- Runs on a belt slide. Two of them carry the ends of a printer's gantry, the third its head.
- Datums: the slide's middle and its base.
- Rods of 6 mm lie at y = ±17, height 32 mm. Four grooved rollers, 17 x 8 mm with a 5 mm bore, run with their axes 10.5 mm outside the rods. Two stand on eccentrics with 10 mm spigots and 0.5 mm throw, each locked by an M4 set screw in a groove at height 47.9 mm.
- The belt, 15 mm wide, has its back at 42.9 mm. A toothed clamp with two M3 threads at y = ±11 presses it upward.
- What it carries lies at 53.5 mm, with M5 screws at (±32, ±12) and (0, ±27).
- Buffers meet its ends, 80 mm apart. Wipers are screwed there, with M3 screws at y = ±21.5, height 48.5 mm.
- Worst load: an 8 kg head 58 mm off the rods' plane, 4.6 N·m; belt pull 94 N.
- 120 a year.

One plate for all three places saves set-ups, so it has every hole that any of them needs. It is milled from 6061 bar, which keeps the roller axes square to the plate, and anodised black.

The plate fills the height between belt and load, 10.6 mm. The belt's back lies flat against its underside, and the clamp's screws pass 11 mm from the middle, clear of the 15 mm belt.

Two rollers are fixed. They hang on bosses 6.9 mm high, which bring them level with the rods, and their M5 threads run through boss and plate. The other two have 10 mm bores for the eccentrics, which take up play. Set screws from the ends reach them, so they can be locked with the load in place.

The rollers sit 58 mm apart along the slide. The head's moment puts 4600 / 34 / 2 = 68 N on each. At 74 mm the plate just covers them. Two M3 threads in each end hold the wipers.

The model, in OpenSCAD:

```openscad
// Carriage.

$fn = 96;
eps = 0.01;

CLEAR_M3 = 3.4;
LEAD_IN = 0.4;  // at the mouths of the eccentrics' bores
BOTH = [-1, 1];

ROD_Z = 32;
ROLLER_X = 29;
ROLLER_Y = 27.5;
ROLLER_WIDE = 8;
THROW = 0.5;
SPIGOT = 10;
SPIGOT_LONG = 10;
BELT_BACK_Z = 42.9;
CARRIAGE_LONG = 80;
CARRIAGE_WIDE = 74;
CARRIAGE_TOP = 53.5;
CARRIAGE_HOLES = [for (sx = BOTH, sy = BOTH) [32 * sx, 12 * sy]];
CARRIAGE_SIDE_HOLES = [[0, -27], [0, 27]];
CLAMP_HOLES = [[0, -11], [0, 11]];
CLAMP_SINK = [6.5, 5.4];  // diameter, depth
LOCK_Z = BELT_BACK_Z + SPIGOT_LONG / 2;
SKIRT_SCREWS = [[-21.5, 48.5], [21.5, 48.5]];
SKIRT_TAP = 5.5;

function roller_places(side) = [for (sx = BOTH) [sx * ROLLER_X, side * ROLLER_Y]];
function spigot_places() = [for (p = roller_places(1)) [p.x + THROW, p.y]];

// Cylinders from z0 up to z1.
module rounds(d, z0, z1, points = [[0, 0]]) {
    for (p = points)
        translate([p.x, p.y, z0])
            cylinder(d = d, h = z1 - z0);
}

// A bore up through the top, with a lead-in at its mouth.
module seat(d, mouth, top, points = [[0, 0]]) {
    for (p = points)
        translate([p.x, p.y, 0])
            rotate_extrude()
                polygon([
                    [0, mouth - eps],
                    [d / 2 + LEAD_IN, mouth - eps],
                    [d / 2 + LEAD_IN, mouth],
                    [d / 2, mouth + LEAD_IN],
                    [d / 2, top + eps],
                    [0, top + eps]
                ]);
}

module rounded_rectangle(size, r) {
    offset(r = r)
        square([size.x - 2 * r, size.y - 2 * r], center = true);
}

difference() {
    union() {
        translate([0, 0, BELT_BACK_Z])
            linear_extrude(CARRIAGE_TOP - BELT_BACK_Z)
                rounded_rectangle([CARRIAGE_LONG, CARRIAGE_WIDE], 3);
        rounds(10, ROD_Z + ROLLER_WIDE / 2, BELT_BACK_Z + 1, roller_places(-1));
    }

    rounds(5, ROD_Z, CARRIAGE_TOP + eps,
           concat(roller_places(-1), CARRIAGE_HOLES, CARRIAGE_SIDE_HOLES));
    seat(SPIGOT, BELT_BACK_Z, CARRIAGE_TOP, spigot_places());

    rounds(CLEAR_M3, BELT_BACK_Z - eps, CARRIAGE_TOP + eps, CLAMP_HOLES);
    rounds(CLAMP_SINK[0], CARRIAGE_TOP - CLAMP_SINK[1], CARRIAGE_TOP + eps, CLAMP_HOLES);

    for (side = [0, 1])
        mirror([side, 0, 0])
            rotate([90, 0, 90]) {
                rounds(3, CARRIAGE_LONG / 2 - SKIRT_TAP, CARRIAGE_LONG / 2 + eps, SKIRT_SCREWS);
                rounds(4, ROLLER_X, CARRIAGE_LONG / 2 + eps, [[ROLLER_Y, LOCK_Z]]);
            }
}
```
